Each end of a sweeper's roller turns in a sealed two-row ball bearing, 20 × 47 × 20.6 mm. We need the housing that holds it on its swing arm.

- The arm is a 5 mm plate. Its face is the datum. It has a 41 mm hole on the roller's axis and four 5.5 mm holes at 45° on a 61 mm circle; screws come through from its far side.
- The bearing lies against that face, so the plate stops it one way. The housing must stop it the other way.
- A 28 mm journal enters from the roller's side and turns at 750 rpm.
- Room: 77 mm across and 28 mm from the plate.
- Load: up to about 500 N across the axis, from belt and roller.
- String, hair and wet grit wind on to the journal and must not reach the seal.
- 600 a year.

A round pot, open toward the arm, does the whole job but for hair and grit, which call for a felt ring as well. It is turned in one clamping from 75 mm bar of 6061-T6, so seat and shoulder run true to each other.

It is 74 mm across and 27.6 mm long. Bearings come up to 0.12 mm narrower than 20.6 mm, and with a seat of just that depth the plate would leave those loose. So the 47 mm seat is 20.40 to 20.45 mm deep: every outer ring then stands 0.03 to 0.20 mm proud, and the plate holds it against the shoulder. With that gap the housing reaches up to 27.8 mm from the plate, and there is room for 28 mm. A 0.5 mm lead-in helps the ring start.

Behind the shoulder a lip closes down to 30 mm, 1 mm clear of the journal all round, which holds back thick string. A 4 mm recess of 41 mm diameter lets only the outer ring touch.

Hair, thin string and wet grit would still pass the lip's 1 mm gap and reach the seal. So the recess also takes a greased felt ring, 41 mm outside, 28 mm inside and 3 mm thick, between lip and bearing. It goes in before the bearing and is pushed against the lip, which leaves 1 mm between felt and bearing. At 750 rpm the journal rubs it at 1.1 m/s, which greased felt bears.

The M5 threads run right through. That leaves 4.5 mm of metal between thread and seat and 4 mm outside it.

The part in build123d (millimetres):

```python
"""Bearing housing. The outer ring stops on a shoulder; the lip behind it holds back thick string, and a felt ring between them hair and grit.
z runs from the lip's outer face toward the arm, whose face lies on the bearing, up to 0.2 beyond z = HOUSING_LENGTH."""

import math
from build123d import *

JOURNAL_D = 28
BEARING = (20, 47, 20.6)  # 3204, two rows
HOUSING_D = 74
SEAT_DEPTH = 20.4  # to 20.45; the narrowest bearing is 20.48, so the plate clamps every outer ring
FELT_THICKNESS = 3
HOUSING_LENGTH = BEARING[2] + 4 + FELT_THICKNESS
HOUSING_CIRCLE = 61
BOTTOM, TOP = (Align.CENTER, Align.CENTER, Align.MIN), (Align.CENTER, Align.CENTER, Align.MAX)
CUT = Mode.SUBTRACT


def sin(angle):
    return math.sin(math.radians(angle))


def cos(angle):
    return math.cos(math.radians(angle))


def circle_of(d, count, start=0):
    return [(d / 2 * cos(start + 360 * k / count), d / 2 * sin(start + 360 * k / count)) for k in range(count)]


def turned(outside, bore=0.0, edge=0.5):
    """A turned piece along z from steps (diameter, end), with a bore and broken edges at its far end."""
    with BuildPart() as part:
        for d, end in outside:
            Cylinder(d / 2, end, align=BOTTOM)
        if bore:
            Cylinder(bore / 2, outside[-1][1], align=BOTTOM, mode=CUT)
        chamfer(part.edges().group_by(Axis.Z)[-1], edge)
    return part.part


HOUSING_BOLTS = circle_of(HOUSING_CIRCLE, 4, 45)
HOUSING_LIP = JOURNAL_D + 2

with BuildPart() as housing:
    add(turned([(HOUSING_D, HOUSING_LENGTH)]))
    Cylinder(HOUSING_LIP / 2, HOUSING_LENGTH, align=BOTTOM, mode=CUT)
    with Locations((0, 0, HOUSING_LENGTH)):
        Cylinder(BEARING[1] / 2, SEAT_DEPTH, align=TOP, mode=CUT)
        Cylinder(BEARING[1] / 2 - 3, SEAT_DEPTH + 1 + FELT_THICKNESS, align=TOP, mode=CUT)  # room for the felt ring, 1 clear of the bearing
        Cone(BEARING[1] / 2, BEARING[1] / 2 + 0.5, 0.5, align=TOP, mode=CUT)
    with Locations(HOUSING_BOLTS):
        Cylinder(2.5, HOUSING_LENGTH, align=BOTTOM, mode=CUT)  # M5

result = housing.part
```
